Children write a rhythm by sliding these into slots along a toy's turning drum. Each one pushes a lever aside and lets it go.

Datum: the slot's floor.
- Slot: 2.2 mm wide and 30.4 mm long, open at both ends. Four must fit in it side by side, 7.6 mm apart.
- A key, 1.1 mm wide at its foot, stands 0.65 mm out from one wall, centred 3.45 mm above the floor. It must hold the piece in, and let it enter only one way up.
- Two sprung beads, 5.75 mm above the floor, leave a 1.88 mm gap. They should grip lightly. The lips end at 6.2 mm.
- The lever's end rests 8 to 10 mm above the floor. It must be carried until it is 12 mm above, and be free by 13 mm.
- Force at the outer end: up to 1.6 N if the drum jams.
- Small fingers must be able to push it along.
- 1,600,000 a year.

The lever sets the length. At 12.2 mm, riding 0.15 mm off the floor, the peg's end lies 12.35 mm up, between the 12 and 13 mm asked for.

It is 2 mm thick, so the beads spring 0.06 mm each and grip it. At 7.4 mm wide, four take up 29.6 mm of the slot. A groove across one face, 1.2 mm wide and 0.65 mm deep, runs over the key. The other face has no such groove, so the peg cannot go in reversed.

At the lips, 1.6 N bends it with about 1.6 × 6.2 = 10 N·mm. The section there gives 7.4 × 2² / 6 = 4.9 mm³, so the stress is 2 MPa. The groove over the key is weaker: it leaves 1.35 mm, which gives 7.4 × 1.35² / 6 = 2.2 mm³. Even the full 10 N·mm would put only 4.5 MPa on it, still very little for ABS. Six shallow grooves on the outer part run along the slot, so they give a fingertip no hold for sliding; it pushes on the peg's side edge, which stands 6 mm out of the lips. The corners are rounded and the edges chamfered. With 1.6 million a year, a plain shape that parts at mid-thickness suits a mould with many cavities.

The part in FreeCAD (millimetres):

```python
"""Peg. x runs outward from its inner end, which rides 0.15 mm above the slot's floor; y runs along the slot."""

import FreeCAD as App
import Part
from FreeCAD import Vector

PEG_LENGTH, PEG_WIDTH, PEG_THICK, KEY_AT = 12.2, 7.4, 2, 3.3


def about(middle, size):
    return middle - size / 2, middle + size / 2


def block(x, y, z):
    return Part.makeBox(x[1] - x[0], y[1] - y[0], z[1] - z[0], Vector(x[0], y[0], z[0]))


half = PEG_THICK / 2
peg = block((0, PEG_LENGTH), about(0, PEG_WIDTH), (-half, half))
peg = peg.makeFillet(1.7, [e for e in peg.Edges if abs(e.CenterOfMass.z) < 1e-4])
peg = peg.makeChamfer(0.3, [e for e in peg.Edges if abs(abs(e.CenterOfMass.z) - half) < 1e-4])
peg = peg.cut(block(about(KEY_AT, 1.2), about(0, 9), (-half, 0.65 - half)))
for k in range(6):  # shallow grooves along the slot
    peg = peg.cut(block(about(6.6 + 0.8 * k, 0.4), about(0, 9), (half - 0.15, half)))

result = peg
Part.show(result)
```
